Our cleanroom wafer sorter stands in a box frame of 40 mm profile. I need the member that joins the corner posts across the front and rear, top and bottom; one design must serve all four places. The posts' facing sides are 880 mm apart, and a corner bracket fixes to the member 22 mm from each post.

Other parts fasten along the centrelines of its upper, lower and inner faces. From mid-length they lie at 0, 160, 175, 232.5, 260, 320, 335 and 370 mm, not all on every member. The outer face stays visible, is wiped with diluted isopropanol, and at the front carries a glued rating plate, 102 x 25 mm.

The heaviest hanging load is the keyboard drawer: loaded with 50 N and drawn out, it puts about 120 N on two posts 232.5 mm either side of the middle. We build 20 machines a year, so 80 pieces.

Eight fixing distances on three faces would mean a different drilling pattern for each place. A stock 40 mm profile with 8 mm grooves takes slot nuts at any of them, so one plain length serves all four. Eighty pieces a year wouldn't pay for a die of our own.

The piece is sawn square to 880 mm from 6063-T6 and anodised. It needs no holes: the brackets sit in the frame's corners and screw into the grooves.

I choose the version with one closed face and turn that face outward. An open groove there would collect dirt and run behind the rating plate. The other three faces keep their grooves.

The drawer's 120 N gives 60 N x 207 mm = 12 N m of bending. On a section modulus of about 5,500 mm³ that is under 3 MPa, so strength doesn't decide the section; matching the 40 mm posts does.

The model, in build123d:

```python
"""Long rail."""

from functools import cache
from build123d import *

PROFILE, CORE_D = 40, 6.8
SLOT_W, SLOT_LIP, SLOT_ROOM, SLOT_DEEP = 8, 4.5, 20, 12.2
FRAME_W = 960
SPAN_X = FRAME_W - 2 * PROFILE
CUT = Mode.SUBTRACT


def outline(points, plane=Plane.XY):
    """A flat face through the points, looking along the plane's normal."""
    turn = sum(a[0] * b[1] - a[1] * b[0] for a, b in zip(points, points[1:] + points[:1]))
    return plane * Face(Wire.make_polygon(points if turn > 0 else points[::-1]))


def mirrored(points):
    """Half an outline, completed about the x axis."""
    return points + [(x, -y) for x, y in points[::-1] if y]


def slot_outline():
    """The groove in a profile's +x face."""
    face = PROFILE / 2
    return mirrored([(face, SLOT_W / 2), (face - SLOT_LIP, SLOT_W / 2), (face - SLOT_LIP, SLOT_ROOM / 2), (face - 7, SLOT_ROOM / 2), (face - SLOT_DEEP, 4.8)])


@cache
def profile_section(closed=False):
    """Profile 40 x 40 with four grooves, or with its +y face closed."""
    with BuildSketch() as section:
        RectangleRounded(PROFILE, PROFILE, 4)
        with PolarLocations(0, 4):
            add(outline(slot_outline()), mode=CUT)
        if closed:
            with Locations((0, PROFILE / 2 - 1)):
                Rectangle(SLOT_W, 2)
        with GridLocations(30, 30, 2, 2):
            RectangleRounded(6, 6, 2, mode=CUT)
        Circle(CORE_D / 2, mode=CUT)
    return section.sketch


with BuildPart() as rail:
    extrude(profile_section(True), SPAN_X / 2, both=True)

result = rail.part
```
